A 240 kg outdoor mower needs a cross member that joins its two rear wheel drives and carries the deck. Measured from the rear axle line (x, forward), the machine's middle (y) and the ground (z), the drive plates close on its ends at y ±354, the deck lies on it at z 309, and the side plates, with outer faces at y ±290, butt its front face at x 50, as do two 30 mm deck ribs. Two 40 × 60 mm legs stand on it at y ±320. The gearmotors below reach z 250, and the space behind ends at x −60. Each wheel, 200 mm in radius and at y 462, brings 800 N upward and 560 N sideways at the ground, three times as much in a shock, and 120 N m of drive torque. 300 are needed a year.

The wheels bend this member and their motors twist it, so I want a closed section with flat faces for the plates and the deck. A 100 × 50 × 3 mm rectangular tube in S235, laid flat, fits between the gearmotors and the deck: its underside is at z 259.

The worst bending is at the side plates: 800 × 0.172 + 560 × 0.284 = 297 N m, or 890 N m in a shock. The section modulus is about 14,400 mm³, which gives 62 MPa. The drive torque pushes with 120 / 0.2 = 600 N at the ground, 284 mm below the tube's middle. That twists the tube with 170 N m and adds 170,000 / (2 × 97 × 47 × 3) = 6 MPa of shear.

The tube is sawn square to 708 mm, so both drive plates weld flat against its ends. It has no holes, because everything is welded to it. Powder coat follows after welding.

CAD program (CadQuery, mm):

```python
"""Rear beam. Drawn along z from its left end to its right; x runs forward and y up, both from the tube's middle."""

import cadquery as cq

MOTOR_Y = 354
BEAM = (100, 50, 3)

w, h, wall = BEAM
length = 2 * MOTOR_Y

outer = cq.Workplane("XY").rect(w, h).extrude(length).edges("|Z").fillet(2 * wall)
inner = cq.Workplane("XY").rect(w - 2 * wall, h - 2 * wall).extrude(length).edges("|Z").fillet(wall)

result = outer.cut(inner)
```
